Each of a microscope's three slides is moved by a NEMA 17 motor with a lead screw. Please design the bracket that stands the motor on the slide's bed; one design serves all three, so 90 a year. The motor's face is x 0, with the nut toward −x; the bed is z 0 and the screw's axis y 0, z 28. The motor has a 22 mm pilot and M3 threads 4.5 deep on a 31 square. The bed has M4 threads at x −5, y ±34. Peak thrust along the screw is 500 N, either way. On two slides a guard runs over the bracket: inside it is 50 wide and 51 high above the bed, and its side walls end at z 14. The nut comes as near as x −12.5. Indoor use.

The guard sets the outline: a narrow upright with low feet that spread beneath the guard's walls. The upright is 46 wide and 50 high, inside 50 by 51, and the feet are 12 high, 2 mm under the walls.

I mill it from 6061 and anodise it black. It is 10 thick, which stays clear of the nut. At the lower motor screws 500 N bends it with 7.8 N m. Even with both counterbores taken out of the full thickness, 33 mm of width remains, and the stress is about 14 MPa.

The foot is the weaker place. The M4 screws stand only 5 mm from its edge, so 14 N m puts 1.4 kN on each, still below an M4 screw's preload. The bore of 22.05 centres the motor's pilot. Counterbores 3.5 deep let M3 × 10 screws enter the motor by 3.5 mm, short of the threads' end.

CAD program (FreeCAD, mm):

```python
"""Scope motor bracket."""

import FreeCAD as App
import Part
from FreeCAD import Vector


def about(size, middle=0):
    return middle - size / 2, middle + size / 2


def grid(us, vs):
    return [(u, v) for u in us for v in vs]


def corners(width, depth, u=0, v=0):
    return grid(about(width, u), about(depth, v))


def moved(points, du=0, dv=0):
    return [(u + du, v + dv) for u, v in points]


CLEAR = {2.5: 2.9, 3: 3.4, 4: 4.5, 5: 5.5, 6: 6.6, 8: 9, 10: 11}
COUNTERBORE = {3: 6.5, 4: 8, 5: 10, 6: 11, 8: 15, 10: 18}
LEAD_IN = 0.5
MOTORS = {57: (47.14, 38.1, 1.6), 42: (31, 22, 2), 28: (23, 22, 2)}  # NEMA 23, 17, 11: hole square, pilot, its height
SCOPE_SCREW_Z = 28
SCOPE_BRACKET_T, SCOPE_BRACKET_SCREWS, SCOPE_BRACKET_EAR = 10, grid((-5,), (-34, 34)), 12
WAYS = {"+X": Vector(1, 0, 0), "-X": Vector(-1, 0, 0), "+Y": Vector(0, 1, 0), "-Y": Vector(0, -1, 0), "+Z": Vector(0, 0, 1), "-Z": Vector(0, 0, -1)}


def spot(face, level, point):
    """A point of a face: (y, z) on an X face, (x, z) on a Y face, (x, y) on a Z face."""
    u, v = point
    return Vector(*{"X": (level, u, v), "Y": (u, level, v), "Z": (u, v, level)}[face[-1]])


def prism(axis, span, points):
    """Extrudes a polygon along an axis, from span[0] to span[1]; a third number rounds that corner."""
    start, end = span
    profile = [spot(axis, start, p[:2]) for p in points]
    solid = Part.Face(Part.makePolygon(profile + profile[:1])).extrude(WAYS["+" + axis] * (end - start))
    for u, v, radius in (p for p in points if len(p) == 3):
        middle = spot(axis, (start + end) / 2, (u, v))
        solid = solid.makeFillet(radius, [e for e in solid.Edges if e.CenterOfMass.distanceToPoint(middle) < 0.001])
    return solid


def drill(part, face, level, points, d, depth):
    inward = WAYS[face] * -1
    return part.cut([Part.makeCylinder(d / 2, depth, spot(face, level, p), inward) for p in points])


def seat(part, face, level, points, d, depth):
    """A bore that fits, with a lead-in at its mouth."""
    part = drill(part, face, level, points, d, depth)
    inward = WAYS[face] * -1
    return part.cut([Part.makeCone(d / 2 + LEAD_IN, d / 2, LEAD_IN, spot(face, level, p), inward) for p in points])


def counterbore(part, face, level, points, size, thickness, sunk):
    part = drill(part, face, level, points, CLEAR[size], thickness)
    return drill(part, face, level, points, COUNTERBORE[size], sunk)


def motor_holes(size):
    return corners(MOTORS[size][0], MOTORS[size][0])


def make_scope_motor_bracket():
    """x = 0 is the motor's face."""
    axis, top, ear = [(0, SCOPE_SCREW_Z)], SCOPE_SCREW_Z + 22, SCOPE_BRACKET_EAR
    half = [(41, 0), (41, ear), (23, ear, 4.5), (23, top, 3)]
    part = prism("X", (-SCOPE_BRACKET_T, 0), half + [(-p[0], *p[1:]) for p in reversed(half)])
    part = seat(part, "+X", 0, axis, MOTORS[42][1] + 0.05, SCOPE_BRACKET_T)
    part = counterbore(part, "-X", -SCOPE_BRACKET_T, moved(motor_holes(42), *axis[0]), 3, SCOPE_BRACKET_T, 3.5)
    return drill(part, "+Z", ear, SCOPE_BRACKET_SCREWS, CLEAR[4], ear)


result = make_scope_motor_bracket()
Part.show(result)
```
